The shaft carries a drone's propeller and outer rotor in two bearings. Heights are from the motor's mounting face.

- Bearings: 25 mm bore, inner rings at 16 to 28 and 52 to 64 mm. A loose spacer fills the room between them.
- A loose ring fills 64 to 67 mm. Its 25.2 mm bore has a 2 mm chamfer at the top.
- The rotor's cap sits at 75 mm, with four M6 screws on a 40 mm circle at 30, 150, 210 and 330 degrees, and 4 mm dowels at 90 and 270.
- Cap, propeller seat and propeller all have 20 mm bores and must be centred. The propeller starts at 98 mm.
- Below, a disc with four M4 screws on a 17 mm circle must clamp the lower inner ring.
- Loads: 1,090 N of thrust and 280 N m of tilting moment. Drive torque bypasses the shaft.
- Open to rain. A bought plug for a 12 to 14 mm bore can close the shaft's top. 1,000 a year.

Bending decides this part. The journal is 25 mm with a 13 mm bore, so 280 N m gives 197 MPa, which reverses at every turn. The steel is quenched and tempered 42CrMo4, turned, ground on the journal, rolled in the fillet under the flange and nickel-plated against rain.

The highest stress is under the flange. A 2 mm fillet runs there, inside the loose ring's chamfer, and raises the 197 MPa about 1.8 times, to 355 MPa. Bar thick enough for the flange has a strength of 900 MPa, and a turned fillet in it endures about 300 MPa, less once plated. Left as turned, the shaft would fall short by 15% or more, and could crack in long running at the full moment. So the fillet is rolled to its 2 mm radius, after grinding and before plating. This adds about half to what it endures, which makes 450 MPa, and the plating may take a fifth of that before the margin over 355 MPa is gone. How much it does take isn't known, so sample shafts must pass ten million turns at 280 N m before any flies. The flange is 52 mm across and 8 mm thick, and takes the cap's screws and dowels.

Above it a 19.96 mm nose runs to 108 mm. It centres cap and seat, and reaches 10 mm into the propeller.

The bore goes down from the top to 32 mm and saves about 80 g. It stops there to leave solid steel for the four M4 threads in the lower end. That end lies at 16.3 mm, just inside the bearing, so the disc pulls on the inner ring and not on the shaft.

The part in build123d (millimetres):

```python
"""Shaft."""

import math
from build123d import *

PITCH = {2.5: 0.45, 3: 0.5, 4: 0.7, 5: 0.8, 6: 1, 8: 1.25}
CORE = {2.5: 2.05, 3: 2.5, 4: 3.3, 5: 4.2, 6: 5, 8: 6.8}
DOWEL_PRESS = 3.98
RETAINER_THREAD = 9
BEARING_Z = (16, 52)
FLANGE_D = 52
FLANGE_Z = (67, 75)
NOSE_D = 19.96
NOSE_TOP = 108
SHAFT_BORE = 13
SHAFT_FLOOR = 32
SHAFT_END = BEARING_Z[0] + 0.3
SHAFT_FILLET = 2  # rolled to this radius after grinding, before plating
FLANGE_PCD = 40
FLANGE_SCREW_ANGLES = (30, 150, 210, 330)
FLANGE_DOWEL_ANGLES = (90, 270)
JOURNAL_D = 25.008
RETAINER_PCD = 17
DOWN = (Align.CENTER, Align.CENTER, Align.MAX)


def polar(diameter, angles):
    return [(diameter / 2 * math.cos(math.radians(a)), diameter / 2 * math.sin(math.radians(a))) for a in angles]


def outline(points, radius=0):
    """A face through the points, with round corners if a radius is given."""
    area = sum(a[0] * b[1] - b[0] * a[1] for a, b in zip(points, points[1:] + points[:1]))
    face = Face(Wire.make_polygon(points if area > 0 else points[::-1]))
    return face.fillet_2d(radius, face.vertices()) if radius else face


def turned(profile, mode=Mode.ADD):
    """Revolves (radius, height) points about z."""
    revolve(Plane.XZ * outline(profile), Axis.Z, mode=mode)


def drill_depth(size, depth):
    return depth + 3 * PITCH[size]


def tapped(size, depth):
    """A blind thread down from each current location, drilled three pitches deeper."""
    Cylinder(size / 2, depth, align=DOWN, mode=Mode.SUBTRACT)
    Cylinder(CORE[size] / 2, drill_depth(size, depth), align=DOWN, mode=Mode.SUBTRACT)


def sunk(diameter, depth):
    Cylinder(diameter / 2, depth, align=DOWN, mode=Mode.SUBTRACT)


def at_height(points, z):
    return Locations([(x, y, z) for x, y in points])


def from_below(points, z):
    return Locations([Location((x, y, z), (180, 0, 0)) for x, y in points])


def shaft_profile():
    """Outside of the shaft, from its lower end up, without the fillet under the flange."""
    journal, flange, nose = JOURNAL_D / 2, FLANGE_D / 2, NOSE_D / 2
    return [(journal - 1, SHAFT_END), (journal, SHAFT_END + 1), (journal, FLANGE_Z[0]), (flange, FLANGE_Z[0]), (flange, FLANGE_Z[1]), (nose, FLANGE_Z[1]), (nose, NOSE_TOP - 1), (nose - 1, NOSE_TOP)]


def retainer_screws():
    return polar(RETAINER_PCD, range(0, 360, 90))


with BuildPart() as shaft:
    turned([(0, SHAFT_END), *shaft_profile(), (0, NOSE_TOP)])
    fillet(shaft.edges().filter_by(GeomType.CIRCLE).filter_by_position(Axis.Z, FLANGE_Z[0], FLANGE_Z[0]).sort_by(SortBy.RADIUS)[0], SHAFT_FILLET)
    with Locations((0, 0, NOSE_TOP)):
        sunk(SHAFT_BORE, NOSE_TOP - SHAFT_FLOOR)
    with at_height(polar(FLANGE_PCD, FLANGE_SCREW_ANGLES), FLANGE_Z[1]):
        sunk(6, FLANGE_Z[1] - FLANGE_Z[0])
    with at_height(polar(FLANGE_PCD, FLANGE_DOWEL_ANGLES), FLANGE_Z[1]):
        sunk(DOWEL_PRESS, FLANGE_Z[1] - FLANGE_Z[0])
    with from_below(retainer_screws(), SHAFT_END):
        tapped(4, RETAINER_THREAD)

result = shaft.part
```
